Background: the end piece of a prosthetic index finger, covering what would be the last two bones. It meets the thumb on a pen or a key.

Requirements, from the joint axis:
- It turns in a fork with 10 mm between its cheeks, on a 2.5 mm steel pin through a bronze sleeve of 4.03 mm outside diameter, which is pressed into this piece. The fork's root is 11 mm from the axis.
- The joint bends from about 47° to 116°.
- A bar 4 mm wide, with an eye of 5.4 mm diameter, pulls on a 2 mm pin 6.2 mm from the axis, 18° from the segment's line toward the palm. The bar arrives from the palm side.
- The fingertip is 57.5 mm from the axis.
- A push of 20 N on the pad, 6 mm short of the tip, puts about 200 N on the bar.
- Dry indoor use; ten a year.

Nothing moves beyond the joint, so both bones are one print with a fixed bend: the back changes direction by about 25° half way along. That turns the pad toward the thumb without another hinge.

The root is a tongue 9.4 mm wide, which runs in the fork with 0.3 mm a side, and its end is rounded about the axis. A 4.6 mm slot, open to the palm, lets the bar in and leaves two cheeks of 2.4 mm. The bar's pin bears on both: 200 / (2 x 2.4 x 2) = 21 MPa, about half of what ABS yields at. Past the fork the finger widens to 13.6 mm for a broader pad.

At ten a year it is printed, lying on its back. The holes are then reamed: 4 mm for the sleeve, so that the joint turns steel on bronze, and 1.98 mm to grip the bar's pin.

CAD program (FreeCAD, mm):

```python
"""Index outer segment."""

import math
import FreeCAD as App
import Part
from FreeCAD import Vector

GAP = 0.3  # between printed faces that move

OUTER = 57.5  # middle joint to tip
FLEX = 40  # at the knuckle
CURL = 86  # at the middle joint
TONGUE_W = 9.4
SLEEVE_D = 4
LINK_PIN = 2
TIGHT = 0.02  # pins and plugs over their holes in plastic
LEAD_IN = 0.3
CURL_R, CURL_A, CURL_RATE = 6.2, 73, 0.78
BAR_W = 4


def polar(r, angle, centre=(0, 0)):
    """The point (x, z) at r from centre, turned by angle from +z toward the palm."""
    return centre[0] - r * math.sin(math.radians(angle)), centre[1] + r * math.cos(math.radians(angle))


def spline(points, start, end):
    """A smooth cubic edge through points at parameters 0, 1, 2..., with the given end derivatives."""
    last = len(points) - 1
    ways, ratios = [start], [0]
    for i in range(1, last):
        ratios.append(1 / (4 - ratios[-1]))
        ways.append(((points[i + 1] - points[i - 1]) * 3 - ways[-1]) * ratios[-1])
    ways.append(end)
    for i in range(last - 1, 0, -1):
        ways[i] = ways[i] - ways[i + 1] * ratios[i]

    after = [p + v * (1 / 3) for p, v in zip(points, ways)]
    before = [p - v * (1 / 3) for p, v in zip(points, ways)]
    poles = [points[0], after[0]]
    poles += [after[i] * 2 - before[i + 1] for i in range(1, last)]
    poles += [before[last], points[last]]
    curve = Part.BSplineCurve()
    curve.buildFromPolesMultsKnots(poles, [4] + [1] * (last - 1) + [4], [float(i) for i in range(last + 1)], False, 3)
    return curve.toShape()


def section(z, x0, x1, half, mid, n, steps=12):
    """A closed outline at height z. Fullness 2 is an ellipse, 6 nearly square."""
    edges = []
    for depth in (x0 - mid, x1 - mid):
        fine = []
        for k in range(401):
            t = k * math.pi / 400
            x = mid + depth * round(math.sin(t), 12) ** (2 / n)
            y = -half * math.copysign(abs(math.cos(t)) ** (2 / n), math.cos(t))
            fine.append(Vector(x, y, z))
        run = [0]
        for a, b in zip(fine, fine[1:]):
            run.append(run[-1] + (b - a).Length)
        points, i = [fine[0]], 0
        for k in range(1, steps):
            s = run[-1] * k / steps
            while run[i + 1] <= s:
                i += 1
            points.append(fine[i] + (fine[i + 1] - fine[i]) * ((s - run[i]) / (run[i + 1] - run[i])))
        points.append(fine[-1])
        way = Vector(math.copysign(run[-1] / steps, depth), 0, 0)
        edges.append(spline(points, way, way * -1))
    return Part.Wire(edges)


def closed(row, depth, kind):
    """Rows that close an end over depth: a "dome" or a "barrel" about y."""
    z, x0, x1, half, mid, n = row
    rows = []
    for f in (0.15, 0.3, 0.45, 0.6, 0.72, 0.83, 0.91, 0.97, 1):
        fy = f if kind == "dome" else 1
        rows.append((z + depth * (1 - math.sqrt(1 - f * f)), mid + (x0 - mid) * f, mid + (x1 - mid) * f, half * fy, mid, n))
    return rows


def even(rows, count):
    """Rows at even steps, on curves that pass through the given ones without overshoot."""
    steps = [math.hypot(b[0] - a[0], max(abs(v - u) for u, v in zip(a[1:4], b[1:4]))) for a, b in zip(rows, rows[1:])]
    rates = [[(v - u) / h for u, v in zip(a, b)] for a, b, h in zip(rows, rows[1:], steps)]
    slopes = [rates[0], *([2 * p * q / (p + q) if p * q > 0 else 0 for p, q in zip(a, b)] for a, b in zip(rates, rates[1:])), rates[-1]]
    out = []
    for i in range(count):
        s, k = i * sum(steps) / (count - 1), 0
        while k < len(steps) - 1 and s > steps[k]:
            s, k = s - steps[k], k + 1
        t, h = s / steps[k], steps[k]
        out.append([(1 + 2 * t) * (1 - t) ** 2 * a + t * (1 - t) ** 2 * h * p + t * t * (3 - 2 * t) * b + t * t * (t - 1) * h * q for a, b, p, q in zip(rows[k], rows[k + 1], slopes[k], slopes[k + 1])])
    return out


def digit(rows, start, end):
    """A smooth finger or thumb through rows (z, x0, x1, half width, fullness), closed at both ends."""
    rows = [(z, x0, x1, w, (x0 + x1) / 2, n) for z, x0, x1, w, n in rows]
    rows = closed(rows[0], *start) + rows[1:-1] + closed(rows[-1], -end[0], end[1])[::-1]
    return Part.makeLoft([section(*row) for row in even(rows, 44)], True, False, False, 8)


def rod_y(at, d, y0, y1):
    return Part.makeCylinder(d / 2, y1 - y0, Vector(at[0], y0, at[1]), Vector(0, 1, 0))


def bore_y(at, d, width, y=0):
    """A bore across a piece of that width, with a lead-in at the far side, where its pin goes in."""
    mouth = Part.makeCone(d / 2, d / 2 + LEAD_IN + 0.5, LEAD_IN + 0.5, Vector(at[0], y + width / 2 - LEAD_IN, at[1]), Vector(0, 1, 0))
    return rod_y(at, d, y - width / 2 - 1, y + width / 2 - LEAD_IN).fuse(mouth)


def curl_pin():
    """Where the bar's pin lies in the outer segment."""
    return polar(CURL_R, CURL_A + CURL_RATE * FLEX - CURL)


w = TONGUE_W / 2
rows = [(-6, -6.8, 5.6, w, 6), (6, -7, 5.4, w, 6), (11, -6.2, 5.6, w, 5.5), (20, -3.9, 6.7, 5.6, 4.8), (25.5, -2.5, 8, 6.2, 4.5), (29, -3.8, 9.3, 6.6, 4.4),
        (34, -5.7, 7.9, 6.8, 4.3), (43, -6.5, 5.2, 6.7, 4.2), (OUTER, -5.2, 2.7, 6.2, 3.6)]
part = digit(rows, (6, "barrel"), (5, "dome"))

# slot for the bar
slot_w = BAR_W + 2 * GAP
outline = [(-10, -8), (-2.6, -8), (-2.6, 1.5), (1.6, 4), (1.6, 8.5), (-10, 16), (-10, -8)]
slot = Part.Face(Part.makePolygon([Vector(x, -slot_w / 2, z) for x, z in outline]))
part = part.cut(slot.extrude(Vector(0, slot_w, 0)))

for at, d in (((0, 0), SLEEVE_D), (curl_pin(), LINK_PIN - TIGHT)):
    part = part.cut(bore_y(at, d, TONGUE_W))

result = part
Part.show(result)
```
